Endless belt for a small hire carrier, 200 a year. Depths count outward from the face on which the wheels run.

- Sprocket: 19 teeth at 60 mm pitch, 28 mm wide and 24.5 thick at the cords, on a rim 334 mm across and 37 wide. It drives in the middle.
- Idler: 336 mm, with its axis 1,350 mm away. Idler and road wheels are paired discs, 110 mm apart.
- A roller housing lies 45 mm inside the upper run.
- Built in: two steel cord bands, 72 × 3 mm, starting 28 mm from the middle at 13 mm depth; a stiff cross ply 200 × 7.5 under them; cover plies 100 × 6 over them.

Peak drive pull is 4.7 kN; a jammed stone pulls each run with 7.8 kN. The machine weighs 1,010 kg loaded and must stay under 15 kPa. It spins on concrete and crosses lawns and mud.

Ground pressure sets the width: at 290 mm it is 9.91 kN / (2 × 0.29 × 1.35) = 12.7 kPa. The loop has 64 pitches, since 2 × 1,350 plus 19 × 60 is 3,840 mm.

Natural rubber stands tearing and scuffing well. The belt is cured whole, in its running oval, so it has no joint.

A window in each pitch takes a tooth. It is 35 mm wide at its waist, and the bridges between windows have rounded edges where the teeth roll in. Two horns a pitch stand 39 mm apart, 1 mm clear of the rim on each side, and measure 108 mm over both, inside the discs. At 42 mm high they pass the roller housing by 3 mm.

Outside, one lug a window alternates left and right. Slanted 22°, the lugs bring the thickness from 32 to 58 mm. Their flanks have 17° of draft, so the mould strips and mud falls out.

The model, in build123d:

```python
"""Track."""

from functools import cache
from math import acos, degrees, pi, radians, tan
from build123d import *

PITCH, LINKS, TEETH = 60, 64, 19
CORD_R = TEETH * PITCH / (2 * pi)
SPAN = (LINKS - TEETH) * PITCH / 2
IDLER_D = 336
TRACK_T, BEDDING = 58, 1  # the wheels bed into the rubber by so much
PATH_R = IDLER_D / 2 - BEDDING
DISC_GAP = 110
TRACK_W, PATH_W = 290, 200
CROWN_T, EDGE_IN, EDGE_OUT, EDGE_BREAK, EDGE_SEAM = 32, 16, 28, 2, 1
RIB_FIRST, RIB_STEP, RIB_COUNT, RIB_W, RIB_DEPTH = 36, 12, 9, 4, 1
LUG_NOSE, LUG_KNEE, LUG_MIDDLE, LUG_END, LUG_W, LUG_SLANT, LUG_ROOT, LUG_DRAFT = 37, 48, 88, 122, 35, 22, 19, 17
SIPE_FIRST, SIPE_STEP, SIPE_COUNT, SIPE_W, SIPE_DEPTH = 52, 14, 5, 6, 3
SEAM_AT = (EDGE_IN + EDGE_OUT) / 2  # the mould's seam, on the edges and at the windows' waist
FIRST_WINDOW, WINDOW_IN, WINDOW_WAIST, WINDOW_OUT = 51, 37, 35, 42
BRIDGE_IN, BRIDGE_WAIST, BRIDGE_OUT, BRIDGE_R = 25, 38, 26, 8  # the belt between two windows
HORN_GAP, HORN_OVER, HORN_H, HORN_FOOT, HORN_TOP_W, HORN_TOP_R, HORN_R = 39, DISC_GAP - 2, 42, 34, 28, 7, 5
HORN_X, HORN_W = (HORN_GAP + HORN_OVER) / 4, (HORN_OVER - HORN_GAP) / 2
CORD_FROM, CORD_W, CORD_T = 28, 72, 3  # a band of cords on each side of the windows
BUFFER_W, BUFFER_T, PLY_W, PLY_T = PATH_W, 7.5, 100, 6  # one ply right across under the cords, and a cover over each band
CORD_AT = CORD_R - PATH_R - CORD_T / 2


def slope(angle):
    return tan(radians(angle))


def drafted_block(levels):
    """A block through rectangles (z, size in x, size in y), with flat sloping sides."""
    with BuildPart(mode=Mode.PRIVATE) as block:
        for plane, k, mode in ((Plane.XZ, 1, Mode.ADD), (Plane.YZ, 2, Mode.INTERSECT)):
            with BuildSketch(plane):
                Polygon(*[(level[k] / 2, level[0]) for level in levels], *[(-level[k] / 2, level[0]) for level in reversed(levels)], align=None)
            extrude(amount=TRACK_W, both=True, mode=mode)
    return block.part


def loop_place(s):
    """The place on the wheel path that lies s along the cords from the top of the sprocket, with Z outward, and whether the belt is bent there."""
    back, s = divmod(s % (LINKS * PITCH), SPAN + pi * CORD_R)
    run, turn = min(s, SPAN), degrees(max(s - SPAN, 0) / CORD_R)
    return Pos(0, SPAN - run if back else run, 0) * Rot(-180 * back - turn, 0, 0) * Pos(0, 0, PATH_R), turn > 0


WINDOW_AT = [FIRST_WINDOW + k * PITCH for k in range(LINKS)]
BRIDGE_PLACES = [loop_place(s + PITCH / 2)[0] for s in WINDOW_AT]
CORD_PLACES = [Pos(way * (CORD_FROM + CORD_W / 2), 0, 0) for way in (-1, 1)]
PLY_PLACES = [Pos(way * (CORD_FROM + PLY_W / 2), 0, 0) for way in (-1, 1)]


def endless(outline):
    """A section of (x, depth) points, led round both ends of the loop."""
    with BuildPart(mode=Mode.PRIVATE) as band:
        for y, way in ((0, 1), (SPAN, -1)):
            with BuildSketch(Plane.XZ.offset(-y)) as section:
                with BuildLine():
                    Polyline(*[(x, way * (PATH_R + depth)) for x, depth in outline], close=True)
                make_face()
            extrude(amount=SPAN, dir=(0, way, 0))
            revolve(section.sketch, Axis((0, y, 0), (1, 0, 0)), 180)
    return band.part


def both_sides(half):
    return half + [(-x, depth) for x, depth in reversed(half)]


def crown(x):
    """Depth of the belt's outer face, which falls toward the edges."""
    return CROWN_T - (CROWN_T - EDGE_OUT) * (x - RIB_FIRST + RIB_W / 2) / (TRACK_W / 2 - RIB_FIRST)


def belt_section():
    """Fine grooves run round the outside, and the mould's seam round each edge."""
    edge, seam = TRACK_W / 2, SEAM_AT
    ribs = [(x + dx, crown(x + dx) - deep) for x in range(RIB_FIRST, RIB_FIRST + RIB_COUNT * RIB_STEP, RIB_STEP) for dx, deep in ((-RIB_W / 2, 0), (0, RIB_DEPTH), (RIB_W / 2, 0))]
    half = [*ribs, (edge - EDGE_BREAK, EDGE_OUT), (edge - EDGE_SEAM, seam + EDGE_SEAM), (edge, seam), (edge - EDGE_SEAM, seam - EDGE_SEAM), (edge - EDGE_BREAK, EDGE_IN), (PATH_W / 2, 0)]
    return both_sides(half)


def tread_lug(bent):
    """A right-hand lug: a slanted bar with a square nose toward the windows; y = 0 lies at its middle."""
    rise, lean = TRACK_T - LUG_ROOT, slope(LUG_SLANT)
    grow = rise * slope(LUG_DRAFT)
    nose, end, half = LUG_NOSE - grow, TRACK_W / 2 + LUG_W, LUG_W / 2 + grow

    def flank(x, way):
        return (x - LUG_MIDDLE) * lean + way * half

    with BuildPart(mode=Mode.PRIVATE) as lug:
        with BuildSketch(Plane.XY.offset(LUG_ROOT)):
            Polygon((nose, flank(LUG_KNEE, -1)), (LUG_KNEE, flank(LUG_KNEE, -1)), (end, flank(end, -1)), (end, flank(end, 1)), (nose, flank(nose, 1)), align=None)
        extrude(amount=rise + 1, taper=LUG_DRAFT)
        # The running face, its five grooves and the sloping end follow the belt
        sipes = [(x + dx * SIPE_W, TRACK_T - deep) for x in range(SIPE_FIRST, SIPE_FIRST + SIPE_COUNT * SIPE_STEP, SIPE_STEP) for dx, deep in ((-0.5, 0), (-0.25, SIPE_DEPTH), (0.25, SIPE_DEPTH), (0.5, 0))]
        toe = TRACK_W / 2 - 2 * EDGE_BREAK
        with BuildSketch(Plane.XZ, mode=Mode.PRIVATE) as above:
            Polygon((0, TRACK_T), *sipes, (LUG_END, TRACK_T), (toe, EDGE_OUT - 1), (toe, 0), (TRACK_W, 0), (TRACK_W, 2 * TRACK_T), (0, 2 * TRACK_T), align=None)
        if bent:
            axis = Axis((0, 0, -PATH_R), (1, 0, 0))
            revolve(above.sketch.rotate(axis, -45), axis, 90, mode=Mode.SUBTRACT)
        else:
            extrude(above.sketch, 2 * PITCH, both=True, mode=Mode.SUBTRACT)
    return lug.part


@cache
def tooth_way():
    """The windows that take the sprocket's teeth. The bridges between them are the teeth of a rack, with round corners."""
    with BuildPart(mode=Mode.PRIVATE) as bridge:
        add(drafted_block([(-2, PITCH, BRIDGE_IN), (SEAM_AT, PITCH, BRIDGE_WAIST), (CROWN_T + 2, PITCH, BRIDGE_OUT)]))
        fillet(bridge.edges().filter_by(Axis.X).group_by(Axis.Z)[0], BRIDGE_R)
    with BuildPart(mode=Mode.PRIVATE) as way:
        add(endless(both_sides([(WINDOW_IN / 2, -1), (WINDOW_WAIST / 2, SEAM_AT), (WINDOW_OUT / 2, CROWN_T + 1)])))
        add([place * bridge.part for place in BRIDGE_PLACES], mode=Mode.SUBTRACT, clean=False)
    return way.part


def guide_horn():
    """A round-topped lug on the inner face. The sprocket runs between a pair of them, and the wheels outside it."""
    crest, foot = Vector(0, HORN_TOP_R - HORN_H), Vector(HORN_FOOT / 2, 1)
    y, z, _ = crest + ((foot - crest).normalized() * HORN_TOP_R).rotate(Axis.Z, -degrees(acos(HORN_TOP_R / (foot - crest).length)))
    with BuildPart(mode=Mode.PRIVATE) as horn:
        with BuildSketch(Plane.YZ):
            with BuildLine():
                ThreePointArc((y, z), (0, -HORN_H), (-y, z))
                Polyline((-y, z), (-foot.X, foot.Y), foot, (y, z))
            make_face()
        extrude(amount=HORN_W, both=True)
        add(drafted_block([(-HORN_H - 1, HORN_TOP_W, PITCH), (foot.Y, HORN_W, PITCH)]), mode=Mode.INTERSECT)
        fillet(horn.edges().filter_by(lambda edge: edge.center().Z < 0 and abs(edge.center().X) > 1), HORN_R)
    return horn.part


@cache
def track_skin():
    """The belt with its windows, two rows of horns inside and two staggered rows of lugs outside."""
    # It is cured whole, in the oval in which it runs, not flat and length by length
    lugs = {(bent, left): mirror(tread_lug(bent), Plane.YZ) if left else tread_lug(bent) for bent in (False, True) for left in (0, 1)}
    places, windows, horn = [loop_place(s + (LUG_MIDDLE - LUG_KNEE) * slope(LUG_SLANT)) for s in WINDOW_AT], tooth_way(), guide_horn()
    with BuildPart(mode=Mode.PRIVATE) as skin:
        add(endless(belt_section()))
        add(windows, mode=Mode.SUBTRACT, clean=False)
        add([place * Pos(way * HORN_X, 0, 0) * horn for place in BRIDGE_PLACES for way in (-1, 1)], clean=False)
        add([place * lugs[bent, k % 2] for k, (place, bent) in enumerate(places)], clean=False)
    return skin.part


def flat_band(depth, wide, thick):
    with BuildPart() as band:
        with BuildSketch(Plane.YZ):
            with Locations((SPAN / 2, 0)):
                SlotCenterToCenter(SPAN, 2 * (PATH_R + depth + thick))
                SlotCenterToCenter(SPAN, 2 * (PATH_R + depth), mode=Mode.SUBTRACT)
        extrude(amount=wide / 2, both=True)
    return band.part


def make_cord_band():
    return flat_band(CORD_AT, CORD_W, CORD_T)


def buffer_band():
    return flat_band(CORD_AT - BUFFER_T, BUFFER_W, BUFFER_T)


def make_cover_ply():
    return flat_band(CORD_AT + CORD_T, PLY_W, PLY_T)


def reinforcement():
    layers = ((make_cord_band(), CORD_PLACES), (make_cover_ply(), PLY_PLACES))
    return [buffer_band(), *[place * part for part, places in layers for place in places]]


skin, inside = track_skin(), reinforcement()
with BuildPart() as track:
    add(skin, clean=False)
    add(inside, mode=Mode.SUBTRACT, clean=False)

result = track.part
```
